Design the front that closes the tilting camera head of a quadcopter. Measure from the centre of the head on its tilt axis: x to the aircraft's left, z up, and distances forward.

The case behind it is 24 × 13.4 mm outside with 2.6 mm corners and 1.2 mm walls, and ends 4.9 mm forward. It has two screw bosses at (2, 0) and (6.6, −0.8), whose ends lie 3.9 mm forward. They take 1.4 mm screws with heads 2.7 mm across and 1.15 mm high.

The lens barrel is 7 mm across at (−5.6, 0) and ends 7.3 mm forward; the lens sees 120°, so nothing may stand ahead of it. A glossy plate, 20.6 × 10.6 × 1.0 mm, is glued on last and has to hide the screws. Its back has a moulding stub at (5, 2.9), under 2.4 mm across. The head weighs a few grams and carries no load but its own. 60,000 a year, outdoors.

The front must hold the plate, hide two screws and stay behind the lens, all in 2.4 mm of depth. It's an ABS moulding, 24 × 13.4 mm, that ends level with the barrel at 7.3 mm.

A recess of 20.8 × 10.8 mm, 1.15 mm deep, takes the plate with 0.1 mm of play all round and leaves its face 0.15 mm below the rim. The screws sit in 3 mm wells that go down to the case's edge. Their heads then end 6.05 mm forward, just under the recess's floor at 6.15 mm, and the plate covers them. Round pads behind the wells reach back to the case's bosses.

A thin spigot, 0.8 mm long, enters the case and lines the two up. The lens hole is 7.2 mm, and a shallow relief makes room for the stub on the plate's back. All of it draws straight out of a mould parted at the back face, without slides.

The model, in CadQuery:

```python
"""Camera front."""

import cadquery as cq

WALL = 1.2
THIN = 1.0
PLAY = 0.1
SMALL_CLEAR = 1.7
SMALL_WELL = 3.0
HEAD_W = 24
HEAD_H = 13.4
HEAD_R = 2.6
HEAD_FACE = 7.3
HEAD_SPLIT = 4.9
PLATE_W = 20.6
PLATE_H = 10.6
PLATE_DEEP = 1.15
LENS_X = -5.6
LENS_D = 7
HEAD_SCREWS, PLATE_GATE = [(2, 0), (6.6, -0.8)], (5, 2.9)


def bores(places, d, z0, z1):
    return cq.Workplane("XZ", origin=(0, -z0, 0)).pushPoints(places).circle(d / 2).extrude(z1 - z0)


def rounded_block(w, h, r, z0, z1):
    return cq.Workplane("XZ", origin=(0, -z0, 0)).rect(w, h).extrude(z1 - z0).edges("|Y").fillet(r)


def make_camera_front():
    recess = HEAD_FACE - PLATE_DEEP
    front = rounded_block(HEAD_W, HEAD_H, HEAD_R, HEAD_SPLIT, HEAD_FACE).faces("<Y").edges().fillet(1)

    # spigot
    spigot = WALL + PLAY
    w, h = HEAD_W - 2 * spigot, HEAD_H - 2 * spigot
    ring = rounded_block(w, h, HEAD_R - spigot, HEAD_SPLIT - 0.8, HEAD_SPLIT).cut(
        rounded_block(w - 1.8, h - 1.8, 0.4, HEAD_SPLIT - 0.8, HEAD_SPLIT)
    )
    front = front.union(ring)

    for place in HEAD_SCREWS:
        front = front.union(bores([place], SMALL_WELL + 1.9, HEAD_SPLIT - THIN, HEAD_SPLIT))

    return (
        front.cut(rounded_block(PLATE_W + 2 * PLAY, PLATE_H + 2 * PLAY, 1.5, recess, recess + 2))
        .cut(bores(HEAD_SCREWS, SMALL_WELL, HEAD_SPLIT, recess))
        .cut(bores(HEAD_SCREWS, SMALL_CLEAR, 0, recess))
        .cut(bores([(LENS_X, 0)], LENS_D + 2 * PLAY, 0, recess))
        .cut(bores([PLATE_GATE], 2.4, HEAD_SPLIT + 0.7, recess))  # room for the faceplate's gate
    )


result = make_camera_front()
```
